- Joins a humanoid robot's waist pitch drive to the waist yaw drive above it. 100 a year.
- Datum: middle of the pitch axis; x left along it, y back, z up.
- Pitch drive: turning output ring, 58 mm across, face at x = 46; six M5 threads on a 46 mm circle, the first toward −y.
- Yaw drive: the same ring size and threads, face down at z = 51, the first thread toward x.
- Between them a housing of radius 41.5 turns about the pitch axis, from x = −44 to the pitch drive. Its 40 mm journal runs on to x = −52, into a bearing in a separate cheek.
- That cheek's flat face lies at x = −45, with holes for four M4 screws at y = ±11 and ±32, z = 47.
- A cover lies on the outside at x = 57, with M3 holes at y = ±27, z = 33.
- Each drive gives up to 127 N m. Dry indoor use.

Two faces at right angles must pass 127 N m between them, so I make them one piece: a 12 mm leg on the pitch drive and a 9.5 mm deck under the yaw drive. It is milled from a 7075 block in four set-ups.

The far side stays open. The housing's journal reaches 7 mm past the cheek's face, and a closed fork couldn't pass over it. The deck's end is tapped for the cheek instead.

The deck's underside is at z = 42.5, 1 mm clear of the turning housing. Each output ring enters a recess 1 mm deep, which centres it. The M5 heads are sunk, with 5.5 mm of metal under them in the leg and 3.5 in the deck. At peak torque each screw's share is 127/(6 × 0.023) = 920 N. The holes have play, so friction alone carries it: at a coefficient of 0.15 that takes 920/0.15 = 6.1 kN of preload. Class 8.8 gives only about 6 kN, so the M5 screws must be class 12.9, tightened to 9 N m: 9/(0.2 × 0.005) = 9 kN. The leg narrows to a radius of 32 round the axis.

CAD program (CadQuery, mm):

```python
"""Waist yoke."""

from math import acos, atan2, cos, hypot, pi, radians, sin, tan
import cadquery as cq

WAIST_ROLL_Z, WAIST_RISE, WAIST_YAW_Z = 960, 86, 1097
SLIP = 0.04  # play on a diameter that slides or is bonded

METRIC = {3: (0.5, 3.4, 5.5, 6, 2.5), 4: (0.7, 4.5, 7, 7.5, 3), 5: (0.8, 5.5, 8.5, 9, 4)}

PILOT = 1  # so deep the output enters the link
RACE = 58  # outside of the waist drive's turning ring
OUTPUT = (46, 5)  # bolt circle and thread of the output

YOKE_IN = 45
YOKE_OUT = 57
YOKE_UNDER = 42.5
YOKE_TOP = WAIST_YAW_Z + PILOT - WAIST_ROLL_Z - WAIST_RISE


def turned(*corners):
    """A solid turned about z from the corners (diameter, z) of its half section."""
    return cq.Workplane("XZ").polyline([(d / 2, z) for d, z in corners]).close().revolve().val()


def output_seat(lead=0.3):
    """The recess in a link that takes a drive's output ring."""
    d = RACE + SLIP
    return turned((0, 0), (d + 2 * lead, 0), (d, -lead), (d, -PILOT), (0, -PILOT))


def tap(d, length):
    """A blind tapped hole for a screw that enters by that length, with its drill's run-out and point."""
    pitch = METRIC[d][0]
    full, core = -length - 1.5 * pitch, d - pitch
    return turned((0, 0), (d, 0), (d, full), (core, full), (core, full - 2 * pitch),
                  (0, full - 2 * pitch - core / 2 * tan(radians(20))))


def placed(tool, plane, points):
    return cq.Workplane(plane).pushPoints(points).eachpoint(lambda loc: tool.moved(loc), True)


def yoke_side():
    """The outline round a wheel of radius 32 at the pitch axis and one of radius 4 in each top corner."""
    r, y, corner = 32, 38, 4
    z = YOKE_TOP - corner
    a = atan2(z, y) - acos((r - corner) / hypot(y, z))  # normal of the flank
    m = (a + pi / 2) / 2
    return (
        cq.Workplane("YZ", origin=(-YOKE_IN, 0, 0))
        .moveTo(-r * cos(a), r * sin(a))
        .threePointArc((0, -r), (r * cos(a), r * sin(a)))
        .lineTo(y + corner * cos(a), z + corner * sin(a))
        .threePointArc((y + corner * cos(m), z + corner * sin(m)), (y, YOKE_TOP))
        .lineTo(-y, YOKE_TOP)
        .threePointArc((-y - corner * cos(m), z + corner * sin(m)), (-y - corner * cos(a), z + corner * sin(a)))
        .close()
    )


TOP = cq.Plane((0, 0, YOKE_TOP), (1, 0, 0), (0, 0, 1))
UNDER = cq.Plane((0, 0, YOKE_UNDER), (1, 0, 0), (0, 0, -1))
INSIDE = cq.Plane((YOKE_IN, 0, 0), (0, -1, 0), (-1, 0, 0))
OUTSIDE = cq.Plane((YOKE_OUT, 0, 0), (0, 1, 0), (1, 0, 0))
END = cq.Plane((-YOKE_IN, 0, 0), (0, -1, 0), (-1, 0, 0))

yoke = yoke_side().extrude(YOKE_IN + YOKE_OUT)
yoke = yoke.cut(
    cq.Workplane("XY", origin=(0, 0, -40)).box(2 * YOKE_IN, 100, YOKE_UNDER + 40, centered=(True, True, False))
)

# seats of the pitch and yaw outputs
yoke = yoke.cut(placed(output_seat(), INSIDE, [(0, 0)]))
yoke = yoke.cut(placed(output_seat(), TOP, [(0, 0)]))

# cable passages and output screws
circle, thread = OUTPUT
_, hole, _, room, _ = METRIC[thread]
for plane, depth in ((OUTSIDE, 5.5), (UNDER, 5)):
    yoke = yoke.copyWorkplane(cq.Workplane(plane)).pushPoints([(0, 0)]).hole(30)
    yoke = (
        yoke.copyWorkplane(cq.Workplane(plane))
        .polarArray(circle / 2, 0, 360, 6)
        .cboreHole(hole, room, depth)
    )

# threads for the cheek and the cover
yoke = yoke.cut(placed(tap(4, 16 - 7.5), END, [(y, 47) for y in (-32, -11, 11, 32)]))
yoke = yoke.cut(placed(tap(3, 10 - 4), OUTSIDE, [(y, 33) for y in (-27, 27)]))

result = yoke
```
